We need a soft end stop for a sprung wheel carriage that slides on upright 12 mm steel rods. Each rod needs one below the carriage and one above. One piece should serve both places, which makes 800 a year.

Below, the stop lies on a flat steel bar, and at rest the carriage's ball bushing is 11.06 mm above that bar. Above, it sits inside a coil spring of 18 mm inner diameter. There it is backed by the end of a plastic tube, 12.7 mm inside and 15.9 mm outside, which is 17.06 mm above the carriage's steel washer at rest.

The carriage must be free to move at least 7.5 mm down and 13.5 mm up. The upper stop takes up to 110 N, the lower one 60 N. Oil from the bushings reaches both, and the upper one must not slide down the rod.

Both places leave the same length: 11.06 or 17.06 mm less the travel. A ring 3.06 mm long gives 8 mm down and 14 mm up, so one piece does for all.

It is a slice sawn from nitrile rubber tube, which stands the bushings' oil and needs no mould. The bore is 11.5 mm, half a millimetre under the rod, so the ring grips it and the upper one stays against its tube. The outer diameter is 17 mm, which clears the spring's 18 mm.

The upper ring is the harder pressed. Its backing tube bears on only 72 mm², so 110 N makes 1.5 MPa, acceptable for short knocks.

The part in OpenSCAD (millimetres):

```openscad
// Stop ring.

$fn = 96;

TROUGH_TOP = 32;
WHEEL_D = 150;
CARRIER_BELOW = 24;
DROOP = 8;
BUFFER_D = 17;
BUFFER_BORE = 11.5;
BAR_T = 7.94;
AXLE_Z = WHEEL_D / 2;
BUFFER_L = AXLE_Z - CARRIER_BELOW - DROOP - TROUGH_TOP - BAR_T;

eps = 0.01;

module stop_ring(d, bore, length) {
    difference() {
        cylinder(d = d, h = length);
        translate([0, 0, -eps])
            cylinder(d = bore, h = length + 2 * eps);
    }
}

stop_ring(BUFFER_D, BUFFER_BORE, BUFFER_L);
```
